- Guides the top edges of four sliding panes in a wet bench's window.
- Datum: the ceiling's underside, to which it is joined; heights are measured down from it.
- Length between the end walls: 1,665 mm. The window's top edge is at 33 mm, and the track should not show below it.
- The panes are 6 mm thick and run in two planes 11 mm apart. Their top edges are at 12 mm.
- Their lower groove is 5 mm deep, and they must lift clear of it. The front's sill stands before it, 10 mm above the groove's floor, and the panes are taken out over that.
- Four switches with 8 mm barrels come down through the ceiling, midway between the planes to within 2 mm, at 220, 610, 1,000 and 1,390 mm from the left end wall. Magnets in the panes are centred at 18 mm; the switches must end at most 15 mm above that.
- Acid vapour, and cleaning by hand.
- Twenty are needed a year.

The panes must stay in when shut, yet lift clear of their lower groove, and the upper groove's depth settles both. The track is 33 mm high, level with the window's edge, with grooves 28 mm deep. They hold 21 mm of each pane and leave 7 mm above it. Lifted that far, a pane clears the 5 mm lower groove by 2 mm. It doesn't clear the front's sill, 10 mm above the groove's floor: it stays 3 mm short, and can't be taken out. Upper grooves 3 mm deeper would break into the switches' pockets. So the front's designer is asked to bring the window's lower edge down 5 mm, level with the lower track's top; a pane then clears both by 2 mm, and this track suits that without a change.

The grooves are 6.6 mm wide, 0.6 mm more than the panes. At 11 mm pitch in a 26 mm wide bar, that leaves 4.4 mm between them and 4.2 mm outside.

Four 9 mm pockets, 4 mm deep, are cut into the back for the switches. They bring each face to 14 mm above its magnet's centre, and 1 mm of material still shuts the groove from the switch.

Polypropylene welds to the ceiling and resists the vapour. The bar is routed from plate, pockets first, then turned over for grooves and outline.

The model, in FreeCAD:

```python
"""Upper track. Holds 21 of a pane's edge, and leaves it 7 to lift.

Drawn upside down: its back, which joins the ceiling, lies on z = 0, and +y is toward the bench's front."""

import FreeCAD as App
import Part
from FreeCAD import Vector

SHEET = 10
RIGHT_X = 875
WINDOW_X = 800
INNER_X = RIGHT_X - SHEET
PANE_W = 440
PANE_XS, PANE_YS = (150, 590), (17.5, 28.5)
TRACK_W = 26
GROOVE_W = 6.6
HIGH_GROOVE = 28
PANE_TRAVEL = PANE_XS[0] - PANE_W / 2 + WINDOW_X
PANE_STEP = (PANE_XS[1] - PANE_XS[0] + PANE_TRAVEL) / 3
MAGNET_T = 3
PANE_SWITCHES = [(PANE_XS[1] - k * PANE_STEP, (sum(PANE_YS) - MAGNET_T) / 2) for k in (3, 2, 1, 0)]  # over the middle of each shut pane
PANE_SWITCH_SINK = 4


def track(groove):
    length = INNER_X + WINDOW_X
    body = Part.makeBox(length, TRACK_W, groove + 5, Vector(-length / 2, -TRACK_W / 2, 0))
    grooves = []
    for y in PANE_YS:
        middle = y - SHEET - TRACK_W / 2
        grooves.append(Part.makeBox(length, GROOVE_W, groove, Vector(-length / 2, middle - GROOVE_W / 2, 5)))
    return body.cut(grooves)


part = track(HIGH_GROOVE)
part = part.cut([
    Part.makeCylinder(9 / 2, PANE_SWITCH_SINK, Vector(x - (INNER_X - WINDOW_X) / 2, SHEET + TRACK_W / 2 - y, 0))
    for x, y in PANE_SWITCHES
])

result = part
Part.show(result)
```
